Background: a cart wheel runs between two bearing housings. Each housing hangs in a corner-shaped seat at the end of a box beam. Origin on the wheel's axis: x toward the cart's end, y up, z across.

Requirements:
- Upper pad, 78 mm wide, from x = -60 to 150, with its top at y = 103.
- Side pad, 78 mm wide, from y = -94 to 70, with its back at x = -95.
- Both pads are welded on and need flat ground.
- Two M16 threads in the upper pad at x = 118, z = ±19, drilled and tapped right through after welding.
- Two M12 bolts at y = -82, z = ±21 come from behind, through seat and side pad.
- The end plate's inner face is at x = 455. A 12 mm beam web, cut to suit, stands on the seat's outside.
- Below the web, the beam's 20 mm bottom flange meets the seat's back from y = -60 to -40. Under the flange, the seat's foot, an 8 mm plate at z = 0, is welded to the seat's back down to y = -96.
- Nothing below y = -100.
- Load: up to 16.8 kN upward and 3.9 kN along x.
- 800 a year.

Two faces at right angles, in one piece, call for a single bend. The seat is laser-cut from 15 mm S235 and folded once, which saves a weld in the most loaded corner.

The inside radius is 25 mm. The flats then begin at x = -70 and y = 78, so the pads start 10 and 8 mm beyond the bend. The width of 90 mm leaves 6 mm on each side of a pad for its weld.

The web's weld follows the bend, however, and the pads' welds lie close to it. Folding stretches the outer skin by 15 / (2 × 25 + 15) = 23%, which can make the steel brittle when it is welded. Within 5 thicknesses (75 mm) of a cold bend, EN 1993-1-8 allows welds on 15 mm plate only from an inside radius of 3 thicknesses, 45 mm, even under steady load. At 25 mm the seat misses that by 20 mm, but a bend of 45 mm would run 10 and 12 mm under the pads, which need flat ground. The seat is therefore normalised after folding, before anything is welded to it, which the same standard accepts in place of the larger radius. It is heated through at about 910 °C and cooled in still air. Then the scale is blasted off and the right angle is checked, as the furnace can move it. The price is a furnace pass for 800 seats of 7.9 kg a year.

The upright leg ends at y = -100, just below the M12 bolts. The upper leg runs on past the pad to the end plate, where it serves as the lower flange of the shallow beam end.

The holes at the M16 threads are 18 mm, so drill and tap run out freely. Those for the M12 bolts are 13.5 mm, and are drilled together with the pad after welding. The free edges are ground to 0.5 mm.

The part in build123d (millimetres):

```python
"""Wheel seat."""

from build123d import *

DECK_L = 3000
WHEELBASE = 2050
WHEEL_D = 300
FLANGE_D = 340
AXLE_Y, AXLE_Z = WHEELBASE / 2, FLANGE_D / 2  # off the track, the cart stands on its flanges
RAIL_Z = AXLE_Z - WHEEL_D / 2
LOWEST = RAIL_Z + 50  # ground clearance
DECK_LIP = 5
PLATE = 15
EDGE_BREAK = 0.5  # on the cut edges that a hand can meet; small pieces are tumbled instead
END_Y = DECK_L / 2 - DECK_LIP
END_IN = END_Y - PLATE
HOUSING_FACE = 85
HOUSING_DROP = AXLE_Z - LOWEST
TOP_BOLT_X, TOP_BOLT_Z = 118, 19
SIDE_BOLT_D, SIDE_BOLT_Y, SIDE_BOLT_Z = 12, -82, 21  # their heads stay 8 off the seat's foot and 13 off the bottom flange, for fillets of 6 and 10
TOP_HOLES, SIDE_HOLES = [[(along, way * off) for way in (-1, 1)] for along, off in ((TOP_BOLT_X, TOP_BOLT_Z), (SIDE_BOLT_Y, SIDE_BOLT_Z))]
TOP_PAD_T = 18
SIDE_PAD_T = 10
SEAT_W, SEAT_R = 90, 25  # too tight a bend to weld at as folded: normalise the seat after folding, before any welding
SEAT_BACK = HOUSING_FACE + SIDE_PAD_T + PLATE
SEAT_TOP = HOUSING_FACE + TOP_PAD_T + PLATE
SEAT_LINE = [(PLATE / 2 - SEAT_BACK, -HOUSING_DROP), (PLATE / 2 - SEAT_BACK, SEAT_TOP - PLATE / 2), (END_IN - AXLE_Y, SEAT_TOP - PLATE / 2)]
CLEAR = {3: 3.4, 4: 4.5, 5: 5.5, 6: 6.6, 8: 9, 10: 11, 12: 13.5, 16: 18}


def folded_section(line, thickness, radius):
    """The section of a folded sheet, from its middle line."""
    with BuildSketch() as section:
        with BuildLine():
            FilletPolyline(*line, radius=radius + thickness / 2)
        trace(line_width=thickness)
    return section.sketch


def cut_edges(piece):
    """The edges that laser or saw leaves round a piece's lowest and highest face."""
    faces = piece.faces().filter_by(Axis.Z).sort_by(Axis.Z)
    return faces[0].edges() + faces[-1].edges()


with BuildPart() as seat:
    extrude(folded_section(SEAT_LINE, PLATE, SEAT_R), amount=SEAT_W / 2, both=True)
    chamfer([*cut_edges(seat), *seat.edges().filter_by(Axis.Z).group_by(Axis.Y)[0]], EDGE_BREAK)
    with Locations(*[Plane((x, SEAT_TOP, z), z_dir=(0, 1, 0)) for x, z in TOP_HOLES]):
        Hole(CLEAR[16] / 2, PLATE)
    with Locations(*[Plane((-SEAT_BACK, y, z), z_dir=(-1, 0, 0)) for y, z in SIDE_HOLES]):
        Hole(CLEAR[SIDE_BOLT_D] / 2, PLATE)

result = seat.part
```
